- Socket for an elastic bush at the end of a gearmotor's torque arm, on a motor-driven shear.
- Bush: steel-sleeved, outside 70, length 70, held by a press fit.
- Arm: steel plate 15 thick, ending in a round eye of radius 60. The socket is concentric with the eye and centred on the plate's thickness. Its axis must be parallel to the gearbox's shaft, 280 away.
- Load: 8.4 kN across the axis when the motors stall (2350 Nm / 0.28 m), once per cut at somewhat less.
- Room: a fixed plate stands 42.5 from the arm's middle plane, on one side.
- Indoor use, scale and dust; the bush needs no grease.
- Make 120 a year.

A 15 mm arm is too thin to grip a 70 mm bush by itself, so it gets a sleeve: S355 hollow bar, sawn to length, turned outside and welded into the eye.

Its length of 70 supports the bush from end to end. The pressure is then 8400 / (70 x 70) = 1.7 N/mm², against 8 in the bare plate. Centred on the arm, it ends 7.5 short of the fixed plate.

The outside is 90. That gives the sleeve a wall of 10 and still leaves about 15 of the eye's plate around it; a thicker sleeve would weaken the eye. The outside is turned to size from a larger bar before welding: as rolled, a bar of 90 can be 1% or 0.9 too thick, and the eye's hole is only 90.3.

The bore is finished to 70 only after welding; until then the turned sleeve has a wall of 12.5. Weld heat draws a sleeve out of round, which would spoil the press fit, and boring in the finished arm also sets the axis square.

CAD program (FreeCAD, mm):

```python
"""Torque boss. Its axis is z and one end lies on z = 0, so the arm's middle plane is at z = 35."""

import FreeCAD as App
import Part
from FreeCAD import Vector

TORQUE_BUSH_D = 70
TORQUE_BUSH_L = 70
TORQUE_BOSS_D = 90

bore = TORQUE_BUSH_D
d = TORQUE_BOSS_D
length = TORQUE_BUSH_L

boss = Part.makeCylinder(d / 2, length)
drill = Part.makeCylinder(bore / 2, length)

result = boss.cut(drill)
Part.show(result)
```
